Lower half of a toy's controller box: batteries below, circuit board above. Datum: battery door's outer face z = 0, box middle x = y = 0 (mm).

- Three LR03 cells along x, at y = -11, 0, 11 and z = 7.1; up to 10.5 by 44.5, pips at least 0.8 long and at most 3.8 across. A reversed cell must not make contact.
- Contact plates 0.4 thick, with 0.8 bumps, hang from z = 12.6; backs at x = 28.9 and -21.5. At each end one is 9 wide, one 20. Barbs grip their edges. On each minus contact stands a spring 4.5 across, 4.5 long with its cell in. Each cell pushes with 6 N. Two 1 mm tails go up to the board.
- Board 60.4 by 33.4 at z = 17, with 2.5 holes at x = -7 and 19. The cover starts there too.
- Door 60.6 by 34.8 by 1.5: two lugs 4 wide at the +x end, y = ±5.5; M2 screw at x = -25.8, in a cup 7.2 across that rises to z = 3, with a 0.4 washer on top.

The box drops into a pocket 65.8 long. 20,000 a year.

Cells below and a board above call for a floor between them, so a 1.6 mm deck at z = 12.6 divides the moulding. It is ABS, 65 by 38 outside, with 2.1 mm walls round the board and 1° of draft. Only the windows for the door's lugs need a slide.

Ribs hang from the deck and form grooves for the contact plates. At each plus contact two cheeks stand 0.5 proud of the bump, 4.6 apart. A pip of 0.8 passes between them and touches; the flat end of a reversed cell stops short. Plus and minus signs are sunk into the deck over each cell.

The door's screw is undone often, so its boss takes a threaded metal insert, 3 across and 4 long. The insert is melted in. A hole 3 across would leave its knurls nothing to grip, so the hole is 2.7 across and they sink 0.15 into the plastic all round. Above the deck, two screw cups and six ribs carry the board at z = 17. A lip 1.5 high locates the cover. Of the contacts, only the two tails pass through the deck.

CAD program (build123d, mm):

```python
"""Controller base."""

import math
from build123d import *

PLAY = 0.1  # clearance between two parts
CASE_L = 65
CASE_W = 38
CASE_R = 3
WALL, SKIN, RIB, DRAFT = 2.1, 1.6, 1.2, 1
CORNER, LEAD_IN = 0.5, 0.3  # inside a moulding, and where a part enters
SEAM_Z = 17
LIP_H = 1.5
LIP_T = 1
DECK_Z = 12.6
BAY_L, BAY_W = 61, 33.6
DOOR_L, DOOR_W, DOOR_T, DOOR_PLAY = 60.6, 34.8, 1.5, 0.2
LUG_W = 4
LUG_T = 1.3
DOOR_SCREW_X = -25.8
DOOR_CUP_H = 3
WASHER_T = 0.4
INSERT_D, INSERT_L, INSERT_BOSS_D, INSERT_Z = 3, 4, 6, DOOR_CUP_H + WASHER_T
INSERT_HOLE = 2.7  # smaller than the insert, whose knurls melt their way in
CELL_L = 44.3
CELL_PITCH = 11
CELLS = ((-1, -CELL_PITCH), (1, 0), (-1, CELL_PITCH))  # each cell's minus end and its y; it stands on a spring there
CELL_RIB_H = 3
MARK_L, MARK_W, MARK_H, MARK_PLUS, MARK_MINUS = 4, 1, 0.3, 6, 15  # polarity marks, and how far they lie from the contacts
SPRING_D = 4.5
SPRING_FITTED = 4.5
CONTACT_T = 0.4
CONTACT_W = 9
EMBOSS_H = 0.8
CHEEK_PROUD, CHEEK_GAP = 0.5, 4.6  # an LR03's pip, 0.8 long at least and 3.8 across at most, passes the cheeks; its flat end doesn't
BACK_RIB = 1
TAIL_W = 1
TAIL_IN = 2.5
PLUS_X = 28.9  # backs of the contacts at the two ends of the bay
MINUS_X = PLUS_X - EMBOSS_H - CELL_L - SPRING_FITTED - 2 * CONTACT_T
END_X = {1: PLUS_X, -1: MINUS_X}
CASE_SCREWS = ((-7, 0), (19, 0))
CASE_SCREW_HOLE = 2.5
CUP_D = 7.6
CUP_BORE = 4.8
BOARD_RIBS_X = (-17, 0, 17)
TAILS = ((PLUS_X - CONTACT_T / 2, CELL_PITCH - TAIL_IN), (MINUS_X + CONTACT_T / 2, TAIL_IN - CELL_PITCH))
SIDES = (-1, 1)
UP = (Align.CENTER, Align.MIN)


def pocket(outline, depth):
    """A drafted hollow with a rounded floor; depth runs along z."""
    with BuildPart() as hollow:
        extrude(outline, amount=depth, taper=DRAFT)
        fillet(hollow.faces().sort_by(Axis.Z)[-1 if depth > 0 else 0].edges(), CORNER)
    return hollow.part


def case_outline(z, inset=0):
    with BuildSketch(Plane.XY.offset(z)) as outline:
        RectangleRounded(CASE_L - 2 * inset, CASE_W - 2 * inset, CASE_R - inset)
    return outline.sketch


def lug_windows():
    with BuildPart() as windows:
        with BuildSketch(Plane.YZ.offset(CASE_L / 2)):
            with Locations((0, DOOR_T - PLAY)), GridLocations(CELL_PITCH, 1, 2, 1):
                Rectangle(LUG_W + 2 * DOOR_PLAY, LUG_T + 3 * DOOR_PLAY, align=UP)
        extrude(amount=-WALL - PLAY)
    return windows.part


def contact_ribs(end):
    """The ribs that hold the contacts at one end of the bay, each from x to x and y to y."""
    back, places = END_X[end], (-CELL_PITCH, 0, CELL_PITCH)
    wall, side = back + end * (BACK_RIB + RIB / 2 if end < 0 else WALL), (BAY_W + RIB) / 2
    face, front = back - end * (CONTACT_T + PLAY / 2), back - end * (CONTACT_T + EMBOSS_H + CHEEK_PROUD)
    edge = CONTACT_W / 2 + PLAY
    # Cheeks stand before the plates, to each side of a pip or a spring.
    gaps = [y + s * (SPRING_D / 2 + LEAD_IN if (end, y) in CELLS else CHEEK_GAP / 2) for y in places for s in SIDES]
    cheeks = [(front, face, *ys) for ys in zip([-side, *gaps[1::2]], [*gaps[::2], side])]
    # The plates' barbs bite into a guide at each side of the bay, and into the one that parts the two plates.
    guides = [(front, wall, *ys) for ys in ((-side, -CELL_PITCH - edge), (CELL_PITCH + edge, side), (end * edge, end * (CELL_PITCH - edge)))]
    return [*cheeks, *guides, *((back, wall, y - RIB / 2, y + RIB / 2) for y in places)]


deck_top, rib_z = DECK_Z + SKIN, DOOR_CUP_H
with BuildPart() as base:
    extrude(case_outline(SEAM_Z), amount=-SEAM_Z, taper=DRAFT)
    extrude(case_outline(SEAM_Z, WALL - LIP_T), amount=LIP_H)
    add(pocket(case_outline(SEAM_Z + LIP_H, WALL), deck_top - SEAM_Z - LIP_H), mode=Mode.SUBTRACT)
    # Battery bay, with a ledge along each side for the door
    with BuildSketch(mode=Mode.PRIVATE) as bay:
        RectangleRounded(BAY_L, BAY_W, 1)
    add(pocket(bay.sketch, DECK_Z), mode=Mode.SUBTRACT)
    with BuildSketch():
        RectangleRounded(DOOR_L + 2 * DOOR_PLAY + 2 * PLAY, DOOR_W + 2 * DOOR_PLAY, 1)
    extrude(amount=DOOR_T, mode=Mode.SUBTRACT)
    # From the deck hang the bay's end wall, the ribs that hold the contacts and the door screw's boss.
    end_wall = (MINUS_X - BACK_RIB - RIB, MINUS_X - BACK_RIB, -(BAY_W + RIB) / 2, (BAY_W + RIB) / 2)
    for x0, x1, y0, y1 in (end_wall, *contact_ribs(-1), *contact_ribs(1)):
        with BuildSketch(Plane.XY.offset(DECK_Z)):
            with Locations(((x0 + x1) / 2, (y0 + y1) / 2)):
                Rectangle(abs(x1 - x0), abs(y1 - y0))
        extrude(amount=rib_z - DECK_Z, taper=DRAFT / 2)
    add(lug_windows(), mode=Mode.SUBTRACT)
    with BuildSketch(Plane.XY.offset(DECK_Z)):
        with Locations((DOOR_SCREW_X, 0)):
            Circle(INSERT_BOSS_D / 2)
    extrude(amount=INSERT_Z - DECK_Z, taper=DRAFT / 2)
    with Locations(Plane((DOOR_SCREW_X, 0, INSERT_Z), z_dir=(0, 0, -1))):
        CounterSinkHole(INSERT_HOLE / 2, INSERT_D / 2 + LEAD_IN, INSERT_L, 90)
    with BuildSketch(Plane.XY.offset(INSERT_Z + INSERT_L)):
        with Locations((DOOR_SCREW_X, 0)):
            Circle(CASE_SCREW_HOLE / 2)
    extrude(amount=DECK_Z - INSERT_Z - INSERT_L, taper=DRAFT, mode=Mode.SUBTRACT)
    # Ribs between the cells
    with BuildSketch(Plane.XY.offset(DECK_Z)):
        with Locations(((PLUS_X + MINUS_X) / 2, 0)), GridLocations(1, CELL_PITCH, 1, 2):
            Rectangle(CELL_L - 2 * SPRING_FITTED, RIB)
    extrude(amount=-CELL_RIB_H, taper=DRAFT)
    # A plus and a minus sign over each cell
    with BuildSketch(Plane.XY.offset(DECK_Z)):
        for end, y in CELLS:
            with Locations((END_X[end] - end * MARK_MINUS, y), (END_X[-end] + end * MARK_PLUS, y)):
                Rectangle(MARK_W, MARK_L)
            with Locations((END_X[-end] + end * MARK_PLUS, y)):
                Rectangle(MARK_L, MARK_W)
    extrude(amount=MARK_H, mode=Mode.SUBTRACT)
    # Only the two terminals' tails pass the deck.
    with BuildSketch(Plane.XY.offset(DECK_Z)):
        with Locations(*((x + math.copysign((RIB - CONTACT_T - PLAY) / 2, x), y) for x, y in TAILS)):
            Rectangle(RIB, TAIL_W + 2 * LEAD_IN)
    extrude(amount=SKIN, mode=Mode.SUBTRACT)
    # The board lies on two screw cups and six ribs.
    with BuildSketch(Plane.XY.offset(deck_top)):
        with Locations(*CASE_SCREWS):
            Circle(CUP_D / 2)
        with Locations(*((x, s * (CASE_W / 2 - WALL - RIB / 2)) for x in BOARD_RIBS_X for s in SIDES)):
            Rectangle(RIB, 2 * RIB)
    extrude(amount=SEAM_Z - deck_top, taper=DRAFT)
    with Locations(*(Plane((x, y, DECK_Z), z_dir=(0, 0, -1)) for x, y in CASE_SCREWS)):
        CounterBoreHole(CASE_SCREW_HOLE / 2, CUP_BORE / 2, SEAM_Z - SKIN - DECK_Z, SEAM_Z - DECK_Z)

result = base.part
```
